A steel saddle holds an upright, oily hydraulic strut by friction alone, and it needs a lining. One per machine, six a year.

The saddle is a hollow shell of 140 mm radius, open 50° to each side of its deepest line and 180 mm high over its end plates. At each side edge a round bar of 32 mm diameter rounds off the shell. A hub of 120 mm diameter comes through its middle, and its central bolt must stay accessible.

The usual strut is 270 mm in diameter; others run from 230 to 400 mm, and the large ones rest on the side bars. Slings press the strut in with 58 kN. It weighs 1,000 kg, and we want to hold at least twice that. The strut is wiped before loading.

Holding 2,000 kg with 58 kN asks for a friction of 0.34. Painted steel on an oily strut will not give that reliably. Rubber at 0.4 holds 23 kN, or 2.4 times the strut's weight. I choose nitrile because it stands oil. The friction is still to be tested, first on 230 mm struts, which bear mainly above and below the hub.

A 5 mm sheet brings the shell's radius from 140 to 135 mm, which fits the 270 mm strut closely. The sheet runs on to the crests of both side bars, past the lines where large struts bear, and covers the full 180 mm of height. In the flat it is about 300 mm long.

A round window of 120 mm, cut in the flat, leaves the hub and its bolt open.

At six a year a mould is out of the question. The lining is cut from sheet, formed warm in the saddle itself and bonded to the bare steel.

That steel has gaps: a groove 16 mm wide between the shell and each side bar, and at the sheet's four corners a hole of 16 by 35 mm, where the end plates stop short of the bars. Struts of 270 to about 300 mm bear right there and would press the rubber in. I am asking the saddle's designer for two changes. The end plates' four corners run on 14 mm further toward the strut, along the shell's curve to its edge, which leaves only the groove there. Both grooves are then welded full over the whole 180 mm and ground flush with shell and bars. The lining's back is drawn for that, flat across the 16 mm, and it is not bonded to a saddle that still has the gaps.

CAD program (build123d, mm):

```python
"""Saddle lining. It lies in the shell and runs on to the crests of both side bars, the horns; the deepest line of its face is on z = 0. Its hollow faces +z, and the saddle's height runs along y."""

import math
from build123d import *

sin, cos, tan = (lambda angle, f=f: f(math.radians(angle)) for f in (math.sin, math.cos, math.tan))
SADDLE_H = 180
SEAT_R = 135
SEAT_T = 16
SEAT_ANGLE = 50
HORN_D = 32
LINING_T, LINING_WINDOW = 5, 25.5  # nitrile rubber of 90 Shore A, bonded on; half the angle of its window over the hub
SADDLE_HUB_D = 120

with BuildPart() as part:
    with BuildSketch(Plane.XZ):
        with BuildLine():
            crests = []
            for depth in (0, LINING_T):
                hollow = CenterArc((0, SEAT_R), SEAT_R + depth, -90, SEAT_ANGLE)
                flank = PolarLine(hollow @ 1, HORN_D / 2, SEAT_ANGLE)  # flat, over the saddle's groove, which must be welded full and ground flush before bonding
                crests.append(JernArc(flank @ 1, flank % 1, HORN_D / 2 + LINING_T - depth, -SEAT_ANGLE) @ 1)
            Line(*crests)
            mirror(about=Plane.YZ)
        make_face()
    extrude(amount=SADDLE_H / 2, both=True)
    for z in (-SEAT_T, 2 * SEAT_T):  # the window is cut in the flat, so its walls stand square to the sheet
        with BuildSketch(Plane.XY.offset(z)):
            Ellipse((SEAT_R - z) * tan(LINING_WINDOW), SADDLE_HUB_D / 2)
    loft(ruled=True, mode=Mode.SUBTRACT)

result = part.part
```
